- Rear housing of a wall switch (top) and receptacle (bottom); 500,000 a year; UL 94 V-0.
- Datum: centre of its back; x across, y up, z forward.
- Earthed strap: flat against the back, legs at y ±34.3. Live metal stays 1.5 mm away.
- Post: 5.2 mm, at the datum.
- Cover: meets at z 15.3, at z 18.4 round the post; skirts reach z 11.3 outside x ±15.6. Four 2.2 mm screws from behind at (±6.9, ±31.4), heads 4.2 x 1.8 mm.
- Terminals: 0.76 mm plates, outer faces at x ±15.4, z 1.7 to 11.2; screws at y ±16, z 6.3, tightened to 1.2 N m. A tab joins the two right-hand plates, from z 6.4 up.
- Toggle: 3 mm trunnions along y at y 19.45, z 19.5, seated in the cover.
- Spring below it: 4.4 mm inside, rocks 15° each way, 27 N.
- Bumpers: 3.5 x 6.4 mm at (±8.4, 21.2), tops at z 15.4.
- Ground contact: 8 x 6 mm, on the strap at y -28.5.
- Ground lug: 1 mm thick, bent forward from the strap; outer face at x 15.4, y -33 to -24, up to z 9.6. The housing backs it.
- Loose parts must survive turning over.

Most of the work is holding loose metal in place and apart, so I mould it in flame-retardant polyamide 6, with every pocket open along z for a two-part tool.

The 1.7 mm floor separates the terminals from the strap. Each screw plate stands between undrafted lands in front and two ribs behind. The slot has 0.15 mm of play, taken up by small crush beads, so a plate presses in easily and still can't fall out.

The spring rocks on a rounded ridge. A 4.6 mm stud grips its 4.4 mm bore while the base is turned over. The bumpers sit in 3.3 mm sockets, 0.2 mm tight.

Pillars under the trunnions stay 0.3 mm clear of them, so they never pinch the toggle against the cover. The cover screws' heads lie in pockets 3 mm deep, clear of the strap, with hoods between the upper pockets and the switch. A well, open at the back, lets the ground contact through.

CAD program (CadQuery, mm):

```python
"""Base."""

import math

import cadquery as cq

FACE_H = 28.6
FACE_Y = 38.9 / 2
DRAFT = 0.6
WALL = 1.6
SEAM_Z = 15.3
SKIRT_Z = 11.3
FLOOR = 1.7
SIDE_X = 18.2
SKIRT_PLAY = 0.15
WINDOW = (18, 7.4)
BOSS_Z = 18.4  # cover and base meet here round the post
BASE_Y, BASE_CORNER = 33.6, 10.4
BLOCK_TOP, BLOCK_BOTTOM = 30, -23.7
WAIST_X, WAIST_Y = 11.6, 7.5
TAIL_X = 8.8  # narrow end beside the ground lug
RECESS = 9.2
BASE_WALL = 1.25
WIRE_WAY = [(SIDE_X + 1, 4.9), (15.9, 4.9, 0.4), (15.9, 0.6), (16.7, 0.6, 0.4), (16.7, -4.3, 1), (SIDE_X + 1, -4.3)]  # about a screw
WIRE_GUIDE = [(17, -4.3), (20.4, -4.3, 0.65), (20.4, -5.7, 0.65), (19.2, -5.7, 0.4), (SIDE_X, -7), (17, -7)]
BACKING_X, BACKING_W, BACKING_PITCH, BACKING_Z = 9.2, 1.5, 7.3, 10  # two ribs behind each screw plate
SLOT_PLAY, CRUSH, CRUSH_R, LAND_W = 0.15, 0.1, 0.4, 1.8  # the plate is free in its slot but for a crush bead on each rib
LUG_RIBS = [(BLOCK_BOTTOM - 1.7, BLOCK_BOTTOM + 0.5), (-33, -31.6)]  # behind the ground lug, between two y
SPINE_W, SPINE_Z = 1, 7.5  # rib that braces the pillars and the floor under the spring
PILLAR, PILLAR_PITCH, PILLAR_DROP = (6.5, 1.4), 8.5, 0.2  # under the trunnions, low enough never to pinch them
COVER_SCREW_AT = (6.9, 31.4)
HEAD_POCKET, HEAD_DEEP, HOOD = (5, 6), 3, (7.4, 6)  # the strap hides the heads; hoods part them from the switch
COLUMN_D = 4.3
COLUMN_HOLE = 2.6
STRAP_T = 1
LUG_Z = 9.6
BRASS_T = 0.76
PLATE_X = 15.4  # outer face of the screw plates
PLATE_END = 28.6
SCREW_Y = 16
LINK_TAB_Z = 6.4
RETURN_Y = -21.9
PIVOT_Z = 19.5
TRUNNION_D, TRUNNION_PLAY = 3, 0.2
STOP_DEEP = 4.5
EDGE_R = 0.8
RIDGE_Z = 1.9  # axis of the ridge that the spring rocks on
STUD, STUD_GRIP_Z, STUD_Z = (4.6, 2), 3.4, 5.3  # tight across the end coil: it holds the spring until the body is closed
BUMPER_D, BUMPER_L, BUMPER_AT, SOCKET_Z = 3.5, 6.4, (8.4, 21.2), 12  # cord of 80 Shore A
BUMPER_GRIP, BUMPER_SQUEEZE = 0.2, 0.4  # tight in its socket, and pressed in by the toggle at rest
SOCKET_MOUTH, SOCKET_LEAD = 3.9, 0.8
ARM_FOOT = 6
POST_HOLE = 5.4
PLATE_BACK = PLATE_X - BRASS_T
RIVET_Y = PLATE_END - ARM_FOOT / 2
BUMPER_Z = PIVOT_Z - STOP_DEEP + BUMPER_SQUEEZE - BUMPER_L
COVER_SCREWS = [(right * COVER_SCREW_AT[0], up * COVER_SCREW_AT[1]) for up in (1, -1) for right in (1, -1)]


def flipped(corners, sx, sy):
    """The corners mirrored, in the opposite order."""
    return [(sx * x, sy * y, *r) for x, y, *r in reversed(corners)]


def both_sides(half):
    return half + flipped(half, -1, 1)


def outline(corners, z=0, inset=0):
    """Closed wire round the corners, some with a radius, with every side moved inward by the inset."""
    points = [cq.Vector(x, y, z) for x, y, *_ in corners]
    following = points[1:] + points[:1]
    turn = math.copysign(1, sum(a.cross(b).z for a, b in zip(points, following)))
    stops = []
    for i, (_, _, *radius) in enumerate(corners):
        back = (points[i - 1] - points[i]).normalized()
        ahead = (following[i] - points[i]).normalized()
        bend = turn * ahead.cross(back).z  # negative at an inside corner
        inward = (back + ahead) * (1 / bend)
        corner = points[i] + inward * inset
        if radius:
            side = math.copysign(1, bend)
            r = radius[0] - side * inset
            center = corner + inward * (side * r)
            reach = (center - corner).dot(back)
            middle = center + (corner - center).normalized() * r
            stops.append([corner + back * reach, middle, corner + ahead * reach])
        else:
            stops.append([corner])
    edges = []
    for last, stop in zip(stops[-1:] + stops[:-1], stops):
        edges.append(cq.Edge.makeLine(last[-1], stop[0]))
        if len(stop) == 3:
            edges.append(cq.Edge.makeThreePointArc(*stop))
    return cq.Wire.assembleEdges(edges)


def corners_of(x0, x1, y0, y1):
    return [(x0, y0), (x1, y0), (x1, y1), (x0, y1)]


def block(x, y, width, height, *radius):
    """Corners of a rectangle about a point."""
    corners = corners_of(x - width / 2, x + width / 2, y - height / 2, y + height / 2)
    return [(*corner, *radius) for corner in corners]


def upright(shapes, start, end):
    """Prisms on the outlines, without draft."""
    rise = cq.Vector(0, 0, end - start)
    return cq.Workplane().newObject([cq.Solid.extrudeLinear(outline(corners, start), [], rise) for corners in shapes])


def drafted(shapes, start, end, angle=DRAFT):
    """The outlines carried from one level to another, narrowing by the draft."""
    inset = (end - start) * math.tan(math.radians(angle))
    return cq.Workplane().newObject([
        cq.Solid.makeLoft([outline(corners, start), outline(corners, end, inset)], True) for corners in shapes])


def cones(points, r0, r1, start, end):
    return cq.Workplane().newObject([
        cq.Solid.makeCone(r0, r1, end - start, cq.Vector(x, y, start)) for x, y in points])


def drafted_rounds(points, diameter, start, end):
    return cones(points, diameter / 2, diameter / 2 - (end - start) * math.tan(math.radians(DRAFT)), start, end)


def at_each_screw(corners):
    right = [[(x, y + screw_y, *r) for x, y, *r in corners] for screw_y in (SCREW_Y, -SCREW_Y)]
    return right + [flipped(copy, -1, 1) for copy in right]  # left side


slot_out, slot_in = PLATE_X, PLATE_X - 1
waist_x, waist_y, cross_y = WAIST_X - BASE_WALL, WAIST_Y + BASE_WALL, FACE_Y - FACE_H / 2 + WALL + 0.1
corner_x = BASE_CORNER + BASE_Y - BLOCK_TOP
plan = both_sides([
    (BASE_CORNER, BASE_Y), (corner_x, BLOCK_TOP), (SIDE_X, BLOCK_TOP, 0.7), (SIDE_X, WAIST_Y + 1.3), (SIDE_X - 0.3, WAIST_Y + 1.3),
    (SIDE_X - 0.3, WAIST_Y), (WAIST_X, WAIST_Y), (WAIST_X, -WAIST_Y), (SIDE_X, -WAIST_Y, 0.4), (SIDE_X, BLOCK_BOTTOM + 0.8),
    (SIDE_X - 0.3, BLOCK_BOTTOM + 0.8), (SIDE_X - 0.3, BLOCK_BOTTOM), (TAIL_X, BLOCK_BOTTOM), (TAIL_X, -BASE_Y)])
recess = [(slot_in, RECESS / 2), (SIDE_X - 0.6, RECESS / 2), (SIDE_X + 1, RECESS / 2 + 1.6)]
switch_room = both_sides([
    (waist_x, cross_y), (waist_x, waist_y), (slot_out, waist_y), (slot_out, RIVET_Y - 2.2), (slot_out + 1.3, RIVET_Y - 2.2),
    (slot_out + 1.3, PLATE_END + 0.15), (corner_x - 0.7, PLATE_END + 0.15), (BASE_CORNER - 0.55, BASE_Y - BASE_WALL)])
clip_room = [(BASE_WALL / 2, -cross_y), (waist_x, -cross_y), (waist_x, -waist_y), (slot_out, -waist_y),
             (slot_out, RETURN_Y - 0.55, 1.5), (BASE_WALL / 2, RETURN_Y - 0.55)]
rooms = [switch_room, clip_room, flipped(clip_room, -1, 1), block(0, 0, 2 * waist_x, 2 * (cross_y - BASE_WALL))]

base = (
    upright([plan], 0, FLOOR)
    .cut(upright(at_each_screw(WIRE_WAY), 0, FLOOR))
    .union(upright(at_each_screw(WIRE_GUIDE), 0, FLOOR))
)
base = base.faces("<Z").edges("<Y or >Y").chamfer(0.6)  # clears the strap's bends

skirt_room = (  # room for the cover's skirts
    cq.Workplane(origin=(0, 0, SKIRT_Z - SKIRT_PLAY))
    .rarray(2 * (SIDE_X + PLATE_X), 1, 2, 1)
    .box(2 * SIDE_X, 2 * BASE_Y, SEAM_Z, centered=(True, True, False))
)
walls = (
    drafted([plan], FLOOR, SEAM_Z)
    .cut(skirt_room)
    .cut(drafted(rooms, FLOOR, SEAM_Z, -DRAFT))
    .cut(drafted(at_each_screw(recess + flipped(recess, 1, -1)), FLOOR, SEAM_Z, -DRAFT))
    .cut(drafted([corners_of(slot_in, slot_out, -waist_y - 1, waist_y + 1)], LINK_TAB_Z - 0.2, SEAM_Z, -DRAFT))
)
base = base.union(walls)

bead = (
    cq.Workplane("XZ")
    .polyline([(0, FLOOR), (CRUSH_R, FLOOR), (CRUSH_R, BACKING_Z - 1), (0, BACKING_Z)])
    .close()
    .revolve()
    .val()
)
for side in (1, -1):  # seats of the screw plates: ribs and beads behind, lands in front
    y, edge = side * BACKING_PITCH / 2, side * (RECESS / 2 + 0.2)
    rib = corners_of(BACKING_X, PLATE_BACK - SLOT_PLAY, y - BACKING_W / 2, y + BACKING_W / 2)
    base = base.union(drafted(at_each_screw(rib), FLOOR, BACKING_Z))
    # lands and beads have no draft, so that a plate can't tilt
    land = corners_of(PLATE_X, PLATE_X + 0.5, *sorted((edge, edge + side * LAND_W)))
    base = base.union(upright(at_each_screw(land), FLOOR, BACKING_Z))
    beads = (
        cq.Workplane(origin=(0, y, 0))
        .rarray(2 * (PLATE_BACK + CRUSH - CRUSH_R), 2 * SCREW_Y, 2, 2)
        .eachpoint(lambda loc: bead.moved(loc), True)
    )
    base = base.union(beads)

base = base.union(drafted([corners_of(TAIL_X - 0.5, PLATE_X - STRAP_T - 0.1, y0, y1) for y0, y1 in LUG_RIBS], FLOOR, LUG_Z))
well = corners_of(BASE_WALL - TAIL_X, TAIL_X - BASE_WALL, BASE_WALL - BASE_Y, BLOCK_BOTTOM - 0.2)  # for the ground clip
base = base.cut(drafted([well], 0, SEAM_Z, -DRAFT))

hoods = [block(x, y - BASE_WALL, *HOOD, 1) for x, y in COVER_SCREWS[:2]]
pockets = [block(x, y, *HEAD_POCKET, 0.5) for x, y in COVER_SCREWS]
base = (
    base.union(drafted(hoods, FLOOR, HEAD_DEEP + BASE_WALL))
    .union(drafted_rounds(COVER_SCREWS, COLUMN_D, HEAD_DEEP, SEAM_Z))
    # pockets for the heads, open toward the strap's legs, and holes
    .cut(drafted(pockets, 0, HEAD_DEEP))
    .cut(drafted_rounds(COVER_SCREWS, COLUMN_HOLE, HEAD_DEEP, SEAM_Z))
)

base = (
    base.union(drafted_rounds([(0, 0)], POST_HOLE + 2 * WALL, FLOOR, BOSS_Z))
    .union(drafted([corners_of(-BASE_WALL / 2, BASE_WALL / 2, 0.5 - cross_y, cross_y - 0.5)], FLOOR, SEAM_Z))
    .cut(cones([(0, 0)], POST_HOLE / 2, POST_HOLE / 2 + 0.17, 0, BOSS_Z))
)

pillars = [block(0, FACE_Y + side * PILLAR_PITCH / 2, *PILLAR) for side in (1, -1)]
base = base.union(drafted(pillars, FLOOR, PIVOT_Z - PILLAR_DROP))
for y0, y1 in ((cross_y - 0.5, FACE_Y - PILLAR_PITCH / 2), (FACE_Y + PILLAR_PITCH / 2, BASE_Y - BASE_WALL / 2)):
    base = base.union(drafted([corners_of(-SPINE_W / 2, SPINE_W / 2, y0, y1)], FLOOR, SPINE_Z))
trunnions = (
    cq.Workplane("XZ", origin=(0, FACE_Y, PIVOT_Z - PILLAR_DROP))
    .circle((TRUNNION_D + TRUNNION_PLAY) / 2)
    .extrude((WINDOW[1] + 4) / 2, both=True)
)
base = base.cut(trunnions)

# ridge and stud for the spring
ridge = (
    cq.Workplane("XZ", origin=(0, FACE_Y, 0))
    .moveTo(-EDGE_R, FLOOR)
    .lineTo(EDGE_R, FLOOR)
    .lineTo(EDGE_R, RIDGE_Z)
    .threePointArc((0, RIDGE_Z + EDGE_R), (-EDGE_R, RIDGE_Z))
    .close()
    .extrude(PILLAR_PITCH / 2, both=True)
)
stud = cq.Workplane(origin=(0, FACE_Y, FLOOR)).slot2D(*STUD, 90).extrude(STUD_GRIP_Z - FLOOR)
stud_inset = (STUD_Z - STUD_GRIP_Z) * math.tan(math.radians(20))
stud_tip = (
    cq.Workplane(origin=(0, FACE_Y, STUD_GRIP_Z))
    .slot2D(*STUD, 90)
    .workplane(offset=STUD_Z - STUD_GRIP_Z)
    .slot2D(STUD[0] - 2 * stud_inset, STUD[1] - 2 * stud_inset, 90)
    .loft(ruled=True)
)
base = base.union(ridge).union(stud).union(stud_tip)

# bumper sockets, which also keep the spring from toppling
socket_r = (BUMPER_D - BUMPER_GRIP) / 2
bumpers = [(side * BUMPER_AT[0], BUMPER_AT[1]) for side in (1, -1)]
bores = cq.Workplane(origin=(0, 0, BUMPER_Z)).pushPoints(bumpers).circle(socket_r).extrude(SOCKET_Z - BUMPER_Z)
base = (
    base.union(cones(bumpers, socket_r + 1.15, socket_r + 1.05, FLOOR, SOCKET_Z))
    .cut(cones(bumpers, 1, 1.1, FLOOR, BUMPER_Z))
    .cut(bores)
    .cut(cones(bumpers, socket_r, SOCKET_MOUTH / 2, SOCKET_Z - SOCKET_LEAD, SOCKET_Z))
)

result = base
```
